- What it does: brings 60 A from a supply strap to a switch, as the fixed contact on the live side of one pole.
- Datum: the rear face of an insulating deck 8 mm thick, and the centre of a slot for the contact in it.
- The strap is bolted up behind the deck by two M4 screws, 9.5 mm apart and 11.5 mm above the blade's centre. This part lies between strap and deck, in a 2.5 mm space.
- In the middle pole a plastic tube, 33.8 mm across, stands on the deck's rear face, centred 16.5 mm below the blade's centre. A notch 20.6 mm wide, from 10 mm above the tube's centre, lets in the strap and this part. The socket round the tube is open there to 14 mm each side of the blade's centre plane.
- The slot is 10.8 mm high. It reaches 1.7 mm to one side of the blade's centre plane and 4.1 mm to the other.
- Two sprung copper plates slide on from the front and grip the part from both sides, 39 to 47 mm ahead of the datum, at about 10 N a side. Their housing leaves 3.7 mm for its thickness and ends 49.5 mm ahead.
- The opposite contact is centred 23 mm below; keep at least 12 mm of air between them.
- Limit: 3.5 A/mm². Ambient 40 °C, with arcs at the tip.
- 6,000 a year.

The current has to turn from a flat joint behind the deck into an upright blade in front of it. I bend both from one piece of 2.5 mm ETP copper, which avoids another joint. It is stamped in a progressive die, and silver-plated for the sliding contact.

The blade is 10 mm wide and ends 47 mm ahead of the deck's rear face, so the plates grip it over 8 mm. Their housing keeps 0.6 mm each side and 2.5 mm beyond the tip. At this width 13 mm of air remains to the opposite contact. The tip's corners are rounded to 2 mm.

The inside bend radius is 2.5 mm and ends 3.75 mm from the blade's centre plane, just within the slot's 4.1.

The foot runs out to one side of the blade and then up to the screws. Its lower outer corner is cut off at 45°, which clears the tube by 1.0 mm, at the notch's corner. A 2.2 mm gap between blade and pad leaves the bend free. The neck beside it is the tightest section: 8 x 2.5 mm, or 60/20 = 3.0 A/mm². Two 4.3 mm holes take the M4 screws.

CAD program (FreeCAD, mm):

```python
"""Line contact.

z points to the front, from the foot's back, which lies 2.5 behind the deck's rear face.
x = 0 is the blade's centre plane; the slot's centre is at x = 1.2.
"""

import math

import FreeCAD as App
import Part
from FreeCAD import Vector

RAIL_Y = 50
DECK = 8
DECK_Y = RAIL_Y - DECK
BAR_T = 2.5
STRAP_Y = DECK_Y - BAR_T  # the strap's front face, against the foot
PAD_Z, PAD_PITCH = 295, 9.5  # the two screws of each line contact
SWITCH_Z, BLADE_W, BLADE_PITCH, BLADE_TIP = 272, 10, 23, 89


def bent(length, height, t):
    """Section of sheet in the XZ plane, bent up from a flat leg; the inside radius is t."""
    x, z = 1.5 * t, 2 * t  # the centre of the bend
    c = math.sqrt(0.5)

    def arc(r):
        return Part.Arc(Vector(x, 0, z - r), Vector(x - r * c, 0, z - r * c), Vector(x - r, 0, z)).toShape()

    def line(a, b):
        return Part.LineSegment(Vector(a[0], 0, a[1]), Vector(b[0], 0, b[1])).toShape()

    return Part.Face(Part.Wire([
        line((length, 0), (x, 0)),
        arc(2 * t),
        line((-t / 2, z), (-t / 2, height)),
        line((-t / 2, height), (t / 2, height)),
        line((t / 2, height), (t / 2, z)),
        arc(t),
        line((x, t), (length, t)),
        line((length, t), (length, 0)),
    ]))


def both_sides(half):
    """The points of a right half, followed by their mirror images."""
    return [*half, *[(-x, y) for x, y in reversed(half)]]


def outline(points):
    """A polygon."""
    return Part.Face(Part.makePolygon([Vector(x, y, 0) for x, y in [*points, points[0]]]))


def make_fixed_contact(foot, holes, d, height):
    """A foot with a blade bent up from it, about the blade's root."""
    contact = outline(foot).extrude(Vector(0, 0, BAR_T))
    blade = bent(6, height, BAR_T)
    blade.translate(Vector(0, -BLADE_W / 2, 0))
    contact = contact.fuse(blade.extrude(Vector(0, BLADE_W, 0))).removeSplitter()
    corners = [
        e for e in contact.Edges
        if abs(e.CenterOfMass.z - height) < 1e-4 and abs(abs(e.CenterOfMass.y) - BLADE_W / 2) < 1e-4
    ]
    contact = contact.makeFillet(2, corners)
    for x, y in holes:
        contact = contact.cut(Part.makeCylinder(d / 2, BAR_T + 2, Vector(x, y, -1)))
    return contact


y, w = PAD_Z - SWITCH_Z - BLADE_PITCH / 2, BLADE_W / 2
foot = [(5, -w), (7, -w), (13, 1), (13, y + 6), (-10, y + 6), (-10, w + 2.2), (5, w + 2.2)]

result = make_fixed_contact(foot, both_sides([(PAD_PITCH / 2, y)]), 4.3, BLADE_TIP - STRAP_Y)
Part.show(result)
```
